- The moving half of a small greased damper on a model car's rear suspension.
- Zero is the inner face of the bush that closes the cylinder; outwards is positive.
- Cylinder: 2.6 mm bore, 3.8 mm deep behind the bush. The bush is 2 mm long with a 1.7 mm bore.
- The stroke is 1.6 mm. The part itself must end the outward stroke, against the bush.
- Outside sit a 0.6 mm thick spring seat with a 1.7 mm hole and a nylon ball cup with an M1.6 thread 4 mm deep. At full extension the cup's end lies at 4.2 mm.
- The spring pulls the part against the bush with 1.1 N.
- Grease between piston and cylinder does the damping; there are no seals.
- 600 a year.

Piston and rod are one piece, turned in one set-up so that they run true to each other. Stainless 303 machines cleanly and needs no coating on the sliding surfaces.

The piston is 2.54 mm across, which leaves a grease film of 0.03 mm all round. It is 1.2 mm long: after the 1.6 mm stroke 1 mm of the cylinder is still free. Its outer face meets the bush at full extension and is the droop stop.

The rod is 1.6 mm across, with 0.1 mm of play in the bush. The full thread starts at 4.2 mm, which is the bush's 2 mm, the stroke and the spring seat's 0.6 mm. It goes on for 3.45 mm inside the cup, and there is no relief groove to weaken the rod. Instead the thread runs out over the 0.85 mm before the cup, so the rod is plain for 3.35 mm. At the end of the inward stroke 0.25 mm of the run-out enters the bush; it is no thicker than the rod, so it passes. The 1.1 N pull needs no strength check at that diameter.

The model, in build123d:

```python
"""Piston rod."""

from functools import cache
from build123d import *

M16, M2, M4 = 1.6, 2, 4
PITCH = {M16: 0.35, M2: 0.4, M4: 0.5}
RELIEF = 0.85  # length of the groove or plain run-out between a cut thread and its shoulder
CUP_GRIP = 3.45
ROD_THREAD = CUP_GRIP + RELIEF
SPRING_SEAT = 0.6
PISTON = 2.54
PISTON_LENGTH = 1.2
BUSH_LENGTH = 1.6
REAR_STROKE = 1.6  # the stroke gives 11.1 degrees of the arms, 3.6 mm at the wheel
ADD = Mode.ADD


def turned(profile, mode=ADD, place=Plane.XY):
    """Revolves corners (radius, z) about z; a corner (radius, z, "arc") is the middle of an arc between its neighbours."""
    with BuildSketch(Plane.XZ) as sketch:
        with BuildLine():
            for before, here, after in zip((profile[-1], *profile), profile, (*profile[1:], profile[0])):
                if len(here) > 2:
                    ThreePointArc(before, here[:2], after)
                elif len(after) == 2:
                    Line(here, after)
        make_face()
    revolve(place.location * sketch.sketch, Axis(place.origin, place.z_dir), mode=mode)


def thread_end(d, shoulder, tip):
    """The profile of a threaded end, from its shoulder through the relief to the axis at its tip."""
    way, root = (1 if tip > shoulder else -1), d / 2 - 0.65 * PITCH[d]
    flank = d / 2 - root
    return [(root, shoulder), (root, shoulder + way * RELIEF), (d / 2, shoulder + way * RELIEF), (d / 2, tip - way * flank), (root, tip), (0, tip)]


def rod_end(shoulder, way):
    """The profile of an end for a cup. Its thread runs out in the full diameter, since a groove would weaken it."""
    return [(M16 / 2, shoulder), *thread_end(M16, shoulder, shoulder + way * ROD_THREAD)[3:]]


BUSH_FLANGE = 0.4
PISTON_ROD = BUSH_LENGTH + BUSH_FLANGE + REAR_STROKE + SPRING_SEAT - RELIEF


@cache
def make_piston_rod():
    with BuildPart() as rod:
        turned([(0, -PISTON_LENGTH), (PISTON / 2, -PISTON_LENGTH), (PISTON / 2, 0), (M16 / 2, 0), *rod_end(PISTON_ROD, 1)[1:]])
    return rod.part


result = make_piston_rod()
```
